When the operator takes off the radio handset, its neck strap needs somewhere to hang on the machine's control box. The handset weighs 0.4 kg.

The place is the box's left side: a vertical steel sheet, 1.5 mm thick, with an 8.2 mm hole. The part is welded in there and stands out level. Leave at least 70 mm for a wide strap, and stay within 100 mm of the sheet. People will catch on it, so it must take 100 N at its tip without bending. Rain and dust. 200 a year.

Hanging up a strap takes no more than a plain rod, so this is 8 mm round S235 sawn to 80 mm. One end lies flush with the inside of the sheet and is welded in; 78.5 mm stands out for the strap.

The snag load sets the diameter, not the handset. 100 N at 78.5 mm bends the root with 7.9 N m, which is 156 MPa in an 8 mm rod, below the 235 MPa yield. A 6 mm rod would reach 370 MPa and stay bent. The 1.5 mm sheet round the weld may dent before the rod bends: to be tested. The peg has no head, so only its length keeps the strap on. Its free end is rounded to a 3 mm radius before the peg is welded in, because the sharp edge of the saw cut could cut whoever catches on it and would hold little powder; 75.5 mm of full rod is still left for the strap. It gets its powder coat with the box.

The model, in FreeCAD:

```python
"""Panel peg. The remote's neck strap hangs on it.

Drawn upright: z = 0 is the end flush with the inside of the sheet, and z points level out of the box.
"""

from math import radians, sin, cos
import FreeCAD as App
import Part
from FreeCAD import Vector

PANEL_PEG, TIP_R = (8, 80), 3  # people catch on the free end


def turned_piece(edges):
    profile = Part.Face(Part.Wire(edges))
    return profile.revolve(Vector(0, 0, 0), Vector(0, 0, 1), 360)


def peg(d, length, tip_r):
    """Square at the end that is welded in, and rounded at the free end."""
    r = d / 2
    base = Vector(0, 0, 0)
    corner = Vector(r, 0, 0)
    tip_start = Vector(r, 0, length - tip_r)
    tip_middle = Vector(r - tip_r + tip_r * cos(radians(45)), 0, length - tip_r + tip_r * sin(radians(45)))
    tip_end = Vector(r - tip_r, 0, length)
    top = Vector(0, 0, length)
    return turned_piece([
        Part.LineSegment(base, corner).toShape(),
        Part.LineSegment(corner, tip_start).toShape(),
        Part.Arc(tip_start, tip_middle, tip_end).toShape(),
        Part.LineSegment(tip_end, top).toShape(),
        Part.LineSegment(top, base).toShape(),
    ])


result = peg(*PANEL_PEG, TIP_R)
Part.show(result)
```
